This piece joins a small lamp to its clip and lets it be aimed: its 18 mm ball, centred at the origin, sits in a socket, and its other end enters a plastic stem whose foot is at Z = 17 and whose hole is 4.4 mm across for its first 14 mm. The socket's rim has its inner corner 9.1 mm from the socket's axis and 5.5 mm above the ball's centre, and the stud must swing at least 45° from that axis to every side; it must also lie in a slot 7.6 mm wide at its floor. Forcing the lamp puts 15 N across the stud at Z = 132.5, the visible part is handled indoors, and yearly demand is 100,000.

The neck settles this piece: thin enough to swing, thick enough for the load. At 4 mm it meets the rim's corner at 48°; at 6 mm it would stop at about 42°. Next to the ball the load gives 15 × 123 = 1,845 N mm, or 294 MPa, so I use drawn free-cutting steel, which yields at about 375 MPa. A 0.5 mm radius eases the root, and the neck flares to 6 mm further out.

An 8 mm collar bears on the stem's foot. Beyond it a shank 4.5 mm across and 13 mm long is knurled up to 4.9 mm and pressed hot into the hole, so the plastic fills the knurl and the stud cannot turn.

Everything is round, so one set-up on a lathe makes it from bar. The parting-off flat lies at the ball's far pole, hidden in the socket. Polish and chrome finish it.

The model, in CadQuery:

```python
"""Ball stud."""

import math

import cadquery as cq

ROOT_R = 0.5
BALL_D, NECK_D, FLARE_D, COLLAR_D = 18, 4, 6, 8  # the locked ball slips before the neck bends
NECK_Z, FLARE_Z, COLLAR_Z = 10.8, 15.8, 17
POLE_Z = -8.7  # the flat where the ball is parted off
STUD_D, STUD_L, STUD_CHAMFER = 4.5, 13, 0.6  # as turned: a diamond knurl raises the shank to 4.9

pole_r = math.sqrt((BALL_D / 2) ** 2 - POLE_Z**2)
root_z = math.sqrt((BALL_D / 2) ** 2 - (NECK_D / 2) ** 2)  # where the neck meets the ball

stud = (
    cq.Workplane("XZ")
    .moveTo(0, POLE_Z)
    .lineTo(pole_r, POLE_Z)
    .threePointArc((BALL_D / 2, 0), (NECK_D / 2, root_z))
    .lineTo(NECK_D / 2, NECK_Z)
    .lineTo(FLARE_D / 2, FLARE_Z)
    .lineTo(COLLAR_D / 2, FLARE_Z)
    .lineTo(COLLAR_D / 2, COLLAR_Z)
    .lineTo(0, COLLAR_Z)
    .close()
    .revolve(360, (0, 0), (0, 1))
    .edges(cq.selectors.NearestToPointSelector((0, 0, root_z)))
    .fillet(ROOT_R)
)
shank = cq.Workplane("XY", origin=(0, 0, COLLAR_Z)).circle(STUD_D / 2).extrude(STUD_L)
stud = stud.union(shank).faces(">Z").edges().chamfer(STUD_CHAMFER)

result = stud
```
